Welding wire of 1.2 mm is pushed along by pairs of driven rolls, one above the other. Each roll sits on the hub of its own gear. Design the roll, the same for all positions.

- The hub is steel, 24 mm in diameter, and stands 11 mm out from the gear's face.
- The wire's centre line passes 6 mm from that face.
- The two axles of a pair stand 36 mm apart when no wire is in.
- The gears are 39 mm over their teeth, so the opposite gear's teeth reach past the pitch line, right up to the plane of the face.
- The roll is pressed on the wire with 175 N and turns at 200 rpm. It must grip without flattening the wire, and not slip on its hub.
- Steel wire wears it all day, amid dust.
- 6,000 a year, four to a robot.

Wear decides the material. I use O1 tool steel, turned and grooved, hardened through to 58 HRC in oil, then ground in the bore and blackened.

The axles' distance gives a 36 mm diameter. The groove has the wire's own 0.6 mm radius and is 0.5 mm deep. Two grooves take 1.0 mm of a 1.2 mm wire, so the rolls stand 0.2 mm apart and all the force reaches the wire, spread over its curve instead of on two lines.

The rim is 10 mm wide with the groove in its middle. Next to the gear, the first 1 mm is cut back to 30 mm diameter: the opposite gear's teeth come within 16.5 mm of this axis and would otherwise rub on the rim's side.

The bore is 0.04 mm under the hub and grips over 10 mm between its chamfers. At most that stretches it to 210,000 × 0.04 / 24 = 350 MPa, easy for hardened O1.

The part in CadQuery (millimetres):

```python
"""Feed roll. Heights count from the gear's far side, so the face that the brief measures from is at 9."""

import cadquery as cq

LEAD_IN = 0.5
GEAR_MODULE = 1.5
FEED_TEETH = 24
FEED_GEAR_W = 9
FEED_HUB = (24, 20)
FEED_ROLL_GRIP = 0.04
FEED_ROLL_R = GEAR_MODULE * FEED_TEETH / 2
FEED_ROLL_W = 10
WIRE_D, WIRE_GROOVE = 1.2, 0.5  # the wire parts the rolls by 0.2


def turn(profile):
    """Revolves a half section (radius, height) about the plane's normal."""
    return profile.revolve(360, (0, 0, 0), (0, 1, 0))


GROOVE_Z = FEED_HUB[1] - FEED_ROLL_W / 2
FEED_ROLL_BORE_R = (FEED_HUB[0] - FEED_ROLL_GRIP) / 2
FEED_ROLL = [
    (FEED_ROLL_BORE_R + LEAD_IN, FEED_GEAR_W),
    (15, FEED_GEAR_W),
    (15, FEED_HUB[1] - FEED_ROLL_W),
    (FEED_ROLL_R, FEED_HUB[1] - FEED_ROLL_W),
    (FEED_ROLL_R, FEED_HUB[1] - LEAD_IN),
    (FEED_ROLL_R - LEAD_IN, FEED_HUB[1]),
    (FEED_ROLL_BORE_R + LEAD_IN, FEED_HUB[1]),
    (FEED_ROLL_BORE_R, FEED_HUB[1] - LEAD_IN),
    (FEED_ROLL_BORE_R, FEED_GEAR_W + LEAD_IN),
]

roll = turn(cq.Workplane("XZ").polyline(FEED_ROLL).close())
groove = turn(cq.Workplane("XZ").moveTo(FEED_ROLL_R - WIRE_GROOVE + WIRE_D / 2, GROOVE_Z).circle(WIRE_D / 2))

result = roll.cut(groove)
```
